Three copper segments ride on this insulating sleeve at 16,000 rpm, on a 3.17 mm ground shaft; 1,000,000 are needed a year. Measured rearward from the motor's mounting face, the segments lie from 38.5 to 47.3 with an inner radius of 3.5 mm and 0.5 mm of thickness, and each has a 1.6 mm wide tang at its middle reaching forward to 35.7, where the coil's wire is fused on with heat. Two insulating rings, pressed over the copper at the two ends of the track, hold the segments down on the sleeve. The sleeve's front end seats at 32.2 on a hub 4.9 mm across, clear of end turns that reach back to 33.5 and leave an opening 7 mm across round it, and its rear end takes the rotor's thrust at 48.05 against a loose washer that mustn't touch copper.

Heat at the tangs and a lasting press fit call for a stiff, heat-resistant plastic, so I mould PPS-GF40. The bore is 3.14 mm, 0.03 tight on the shaft, with a lead-in at the front. This fit stretches the bore hard, so the sleeve is gated all round through a diaphragm and has no weld line there. The diaphragm is drilled out and the bore reamed.

Each segment lies on two ribs of 20°. The ribs have no draft, so the track stays parallel to the shaft; the body between them is 0.15 mm lower and does have draft.

In front, a shoulder of 4 mm radius has three grooves, 1.8 mm wide and 0.5 deep, which key the tangs. A slimmer nose, 6 mm across, passes under the end turns to the hub. At the rear the sleeve stands 0.75 mm beyond the copper, so only plastic meets the washer.

The part in CadQuery (millimetres):

```python
"""Commutator sleeve. Three grooves key the segments by their tangs. Each segment lies on two ribs, which have no draft."""

from math import cos, radians, sin, tan
import cadquery as cq

PRESS_BORE = 3.14  # a press fit on the ground shaft
REAR_BUSH_Z = 48.7
TEETH, SHEETS, SHEET_T, CORE_Z = 3, 44, 0.5, 7.2  # the rotor's core of steel sheets, in front of the sleeve
CORE_END = CORE_Z + SHEETS * SHEET_T
HUB_L = 3
END_PLAY = 0.3
WASHER_T = 0.5
TRACK_R = 4
SEGMENT_T = 0.5
SEGMENT_Z = 38.5
SEGMENT_END = 47.3
SLEEVE_R, SLEEVE_Z, SLEEVE_LEAD = TRACK_R - SEGMENT_T, CORE_END + HUB_L, 0.4
NOSE_D, NOSE_END = 6, 34.5  # the sleeve's nose passes under the end turns and seats on the insulator's hub, which takes the rear thrust
SLEEVE_END = REAR_BUSH_Z - END_PLAY / 2 - WASHER_T  # beyond the copper, as the rear thrust face
SEAT_H, SEAT_ARC = 0.15, 20
HOOK_W = 1.6
HOOK_PLAY = 0.2
DRAFT = 0.5


def polar(r, angle):
    return (r * cos(radians(angle)), r * sin(radians(angle)))


def draft(length):
    """What a drafted face falls back over a length."""
    return length * tan(radians(DRAFT))


collar_draft = draft(SEGMENT_Z - NOSE_END)

# The collar, with a groove for each tang
sleeve = (
    cq.Workplane("XZ")
    .polyline([
        (0, NOSE_END),
        (TRACK_R - collar_draft, NOSE_END),
        (TRACK_R, SEGMENT_Z),
        (0, SEGMENT_Z),
    ])
    .close()
    .revolve(360, (0, 0, 0), (0, 1, 0))
)
groove_w = HOOK_W + HOOK_PLAY
groove = (
    cq.Workplane("YZ")
    .polyline([
        (-groove_w / 2 - collar_draft, NOSE_END),
        (groove_w / 2 + collar_draft, NOSE_END),
        (groove_w / 2, SEGMENT_Z),
        (-groove_w / 2, SEGMENT_Z),
    ])
    .close()
    .extrude(2 * TRACK_R)
)
for k in range(TEETH):
    sleeve = sleeve.cut(groove.rotate((0, 0, 0), (0, 0, 1), (180 + 360 * k) / TEETH))

# The nose, the grooves' floor and the seat
core = (
    cq.Workplane("XZ")
    .polyline([
        (0, SLEEVE_Z),
        (NOSE_D / 2 - draft(NOSE_END - SLEEVE_Z), SLEEVE_Z),
        (NOSE_D / 2, NOSE_END),
        (SLEEVE_R - collar_draft, NOSE_END),
        (SLEEVE_R, SEGMENT_Z),
        (SLEEVE_R - SEAT_H, SEGMENT_Z),
        (SLEEVE_R - SEAT_H - draft(SLEEVE_END - SEGMENT_Z), SLEEVE_END),
        (0, SLEEVE_END),
    ])
    .close()
    .revolve(360, (0, 0, 0), (0, 1, 0))
)
sleeve = sleeve.union(core)

# The ribs under the segments
rib = (
    cq.Workplane("XY", origin=(0, 0, SEGMENT_Z))
    .moveTo(*polar(PRESS_BORE / 2, -SEAT_ARC / 2))
    .lineTo(*polar(SLEEVE_R, -SEAT_ARC / 2))
    .threePointArc((SLEEVE_R, 0), polar(SLEEVE_R, SEAT_ARC / 2))
    .lineTo(*polar(PRESS_BORE / 2, SEAT_ARC / 2))
    .close()
    .extrude(SEGMENT_END - SEGMENT_Z)
)
for k in range(2 * TEETH):
    sleeve = sleeve.union(rib.rotate((0, 0, 0), (0, 0, 1), (90 + 180 * k) / TEETH))

# The bore, with its lead at the nose
result = (
    sleeve.faces("<Z")
    .workplane(origin=(0, 0, SLEEVE_Z))
    .cskHole(PRESS_BORE, PRESS_BORE + 2 * SLEEVE_LEAD, 60)
)
```
